A small quadcopter carries its flight controller in the middle of the hub, on a tray raised above the lower plate. Design that tray. All positions are from the hub's centre.

- Four posts, 6 mm across with M3 threads, stand at (±29, ±29) mm.
- The controller's case is 68 x 48 mm. Two adhesive strips hold it, each 11.5 mm wide and 29 long, centred at x = ±23.5. They need full support.
- A signal lamp in the case's floor, 7 mm across at (0, -8), must be visible from below.
- The ends of the arm clamps, 22 mm wide, stand 48.5 mm out on each diagonal. For transport they swing 45 degrees about points 53 mm out.
- Load: up to 100 g of electronics in a 5 g landing, about 5 N.
- Outdoor use with dew. Every gram shortens the flight.
- 3,000 a year.

Everything here lies in one plane, so a flat plate is enough: phenolic laminate, 1.5 mm thick, routed from sheet. It needs no mould and does not rust.

A disc of 74 mm carries the strips. Four ears, 7 mm wide, run out to the posts and end 44.5 mm from the centre, which leaves 4 mm to the arm clamps, and 0.5 once they have swung. Each ear has a 3.2 mm hole for an M3 screw, and 2 mm fillets where it leaves the disc.

The middle window is 35 x 26 mm. It shows the lamp and stops 0.25 mm short of the strips, so they stick along their full width. Two more windows, shaped as circle segments, remove weight in front and behind. Bars 7 mm wide remain between them and the middle window. Inside corners have a radius of at least 1.5 mm for the cutter.

The part in CadQuery (millimetres):

```python
"""Controller tray."""

import math
import cadquery as cq

CLEAR_M3 = 3.2
WINDOW_R = 1.5  # inside corners of routed plates
ARM_ANGLES = (-45, -135, 135, 45)  # front left, front right, rear right, rear left
PLATE_T = 1.5
TRAY_R = 37
TRAY_POST_AT = 41
TRAY_WINDOW = (35, 26)
TRAY_SEGMENT = (20, 31)


def polar(radius, angle):
    return radius * math.cos(math.radians(angle)), radius * math.sin(math.radians(angle))


def centre_windows(size, chord, radius):
    segments = (
        cq.Workplane("XY")
        .circle(radius)
        .extrude(PLATE_T)
        .cut(cq.Workplane("XY").box(3 * radius, 2 * chord, 4 * PLATE_T))
        .edges("|Z")
        .fillet(WINDOW_R)
    )
    window = cq.Workplane("XY").rect(*size).extrude(PLATE_T).edges("|Z").fillet(2.5)
    return segments.union(window)


TRAY_POSTS = [polar(TRAY_POST_AT, a) for a in ARM_ANGLES]

tray = cq.Workplane("XY").circle(TRAY_R).extrude(PLATE_T)
for angle in (45, 135):
    tray = tray.union(cq.Workplane("XY").slot2D(2 * TRAY_POST_AT + 7, 7, angle).extrude(PLATE_T))

tray = (
    tray.edges("|Z")
    .filter(lambda e: abs(math.hypot(e.Center().x, e.Center().y) - TRAY_R) < 0.01 and abs(e.Center().y) > 1)
    .fillet(2)
)
tray = tray.cut(centre_windows(TRAY_WINDOW, *TRAY_SEGMENT))

result = tray.cut(cq.Workplane("XY").pushPoints(TRAY_POSTS).circle(CLEAR_M3 / 2).extrude(PLATE_T))
```
